Each of a vacuum manifold's two ball valves needs a part that closes its body, presses a PTFE seat on the ball and joins the valve to the manifold, with an 8 mm air passage through it. From the ball's centre towards the manifold, the body has a stop face at 5.5 mm (15.5 mm bore, 19 mm outside), then an M20 × 1 thread from 7.1 mm to its mouth at 15 mm; the 12.95 mm seat has its right squeeze when its back lies at 7.8 mm, and the manifold's G1/4 port begins at 20 mm and takes 8 mm of taper thread. The part is screwed into the body with 20 N m, a hand may push sideways with 30 N at 69 mm beyond the ball, and 6,000 a year must stay tight under full vacuum in resin vapour.

One length decides whether the valve turns freely and seals: from the body's stop to the back of the seat. I put both faces on one nose.

- **Nose:** 18.5 mm across, with a seat pocket 2.3 mm deep. It is screwed home metal to metal, so the fitter's feel does not set the squeeze. At 20 N m the thread pushes with about 20 / (0.2 × 0.02) = 5 kN, or 62 MPa on the 80 mm² of contact.
- **Manifold end:** an R1/4 taper thread, which wedges tight at whatever angle the valve must stand. Dry, air would creep along its crests and along the M20 thread, so both are screwed home with anaerobic sealant.
- **Relief:** 11.5 mm across behind that thread, the weakest section outside the manifold. The hand's push bends it with 30 × 88 / 114 = 23 MPa.
- **Hexagon:** 14 mm across flats and 2.5 mm wide, in the gap between body and manifold. Its corners stay inside the 20 mm thread, so it asks for no thicker bar.

Every other face is round about one axis, so the cap is turned from C360 bar, which cuts cleanly at both threads.

The model, in FreeCAD:

```python
"""End cap. The origin is the ball's centre and the manifold lies towards -X; only CROSS_END and VALVE_X count from the manifold's centre."""

import math
import FreeCAD as App
import Part
from FreeCAD import Vector

PIPE_D = 13.16
RELIEF_D, RELIEF_W = 11.5, 2  # behind a male pipe thread
TAPER = 1 / 16
HAND_TIGHT = 6
TAPER_IN = 8
CAP_D = 20
CAP_CORE = 19
BORE = 8  # air passage
CROSS_END = 26
VALVE_X = 46
MOUTH_X = -15
CAP_STEP_X = -5.5
POCKET_D = 13
SEAT_BACK = 7.8
CAP_THREAD_X, CAP_HEX_X, CAP_AF, CAP_HEX_R = -7.7, -17.5, 14, 8
CAP_END_X, RELIEF_X = CROSS_END - VALVE_X - TAPER_IN, CAP_HEX_X - RELIEF_W
X_AXIS = Vector(1, 0, 0)


def half_section(points):
    """Closed outline of (radius, place along the axis), ready to revolve."""
    outline = [Vector(x, r, 0) for r, x in points]
    return Part.Face(Part.makePolygon(outline + outline[:1]))


def taper_r(length):
    return (PIPE_D + (length - HAND_TIGHT) * TAPER) / 2


def taper_stud(tip, end):
    """Outline of an R1/4 thread, from its tip to its end."""
    return [(taper_r(0) - 0.9, tip), (taper_r(0.9), tip + math.copysign(0.9, end - tip)), (taper_r(abs(end - tip)), end)]


CAP_STUD = taper_stud(CAP_END_X, RELIEF_X)
CAP_RELIEF = [(RELIEF_D / 2, RELIEF_X), (RELIEF_D / 2, CAP_HEX_X)]
CAP_HEAD = [(CAP_HEX_R, CAP_HEX_X), (CAP_HEX_R, MOUTH_X), (CAP_D / 2 - 0.6, MOUTH_X), (CAP_D / 2, MOUTH_X + 0.6)]
CAP_NOSE = [(CAP_CORE / 2 - 0.25, CAP_STEP_X), (CAP_CORE / 2 - 0.25, CAP_THREAD_X), (CAP_D / 2, CAP_THREAD_X - 0.75)]  # bears on the body's step
CAP_POCKET = [(POCKET_D / 2, CAP_STEP_X), (POCKET_D / 2, -SEAT_BACK)]

section = half_section([(BORE / 2, CAP_END_X), *CAP_STUD, *CAP_RELIEF, *CAP_HEAD, *CAP_NOSE[::-1], *CAP_POCKET, (BORE / 2, -SEAT_BACK)])
cap = section.revolve(Vector(0, 0, 0), X_AXIS, 360)

hex_length = MOUTH_X - CAP_HEX_X
corner_r = CAP_AF / 2 / math.cos(math.radians(30))
corners = [
    Vector(CAP_HEX_X, corner_r * math.cos(math.radians(a)), corner_r * math.sin(math.radians(a)))
    for a in range(30, 390, 60)
]
hexagon = Part.Face(Part.makePolygon(corners + corners[:1])).extrude(X_AXIS * hex_length)
around_hex = Part.makeCylinder(CAP_D / 2, hex_length, Vector(CAP_HEX_X, 0, 0), X_AXIS).cut(hexagon)
cap = cap.cut(around_hex).removeSplitter()

result = cap
Part.show(result)
```
